- Job: gives a bolted end stop a firm seat on a rail beam. The stop catches a runaway carriage.
- Beam: steel tube 101.6 mm wide, 4 mm wall, 6 mm corner radius. The pad joins its top face.
- Stop: its foot is 110 mm along the beam and 88 mm across. Measured from its front edge and centre line, it has 11 mm holes at 42 and 90 mm, 27 mm to either side. It is held by M10 x 25 bolts through 14.7 mm of foot and washer.
- The stop's face covers 13 to 93 mm above the underside of its foot. A damper 43 mm in diameter strikes it, with its axis 76 mm above the beam.
- Load: 7.2 kN along the beam at that axis, as a mean over the stroke.
- The stop must come off for service.
- Indoors, dusty. 160 a year.

The beam's 4 mm wall holds fewer than three turns of an M10 thread, too little for a stop that takes a blow. The pad supplies the thread.

The damper would allow any thickness from about 5 to 41 mm. I take 12.7 mm plate: the bolts reach 10.3 mm into it, about one diameter. The blow acts 63 mm above the pad, so it tips the stop with 7.2 kN x 63 mm = 454 N m. That pulls about 3 kN on each front bolt.

The outline matches the foot, 110 x 88 mm. The beam's top is flat over 101.6 - 12 = 89.6 mm, so the pad lies fully on the flat and leaves its edges open for the weld.

S235 welds readily to the tube. The blank and its four holes are laser cut, and the holes tapped M10.

The model, in CadQuery:

```python
"""Stop pad."""

import cadquery as cq

T13 = 12.7
STOP_FOOT = (110, 88)
STOP_BOLTS = [(x, s * 27) for x in (42, 90) for s in (-1, 1)]


def stop_plate(hole):
    return (
        cq.Workplane("XY")
        .box(STOP_FOOT[0], STOP_FOOT[1], T13, centered=(False, True, False))
        .pushPoints(STOP_BOLTS)
        .circle(hole / 2)
        .cutThruAll()
    )


def make_stop_pad():
    return stop_plate(10)


result = make_stop_pad()
```
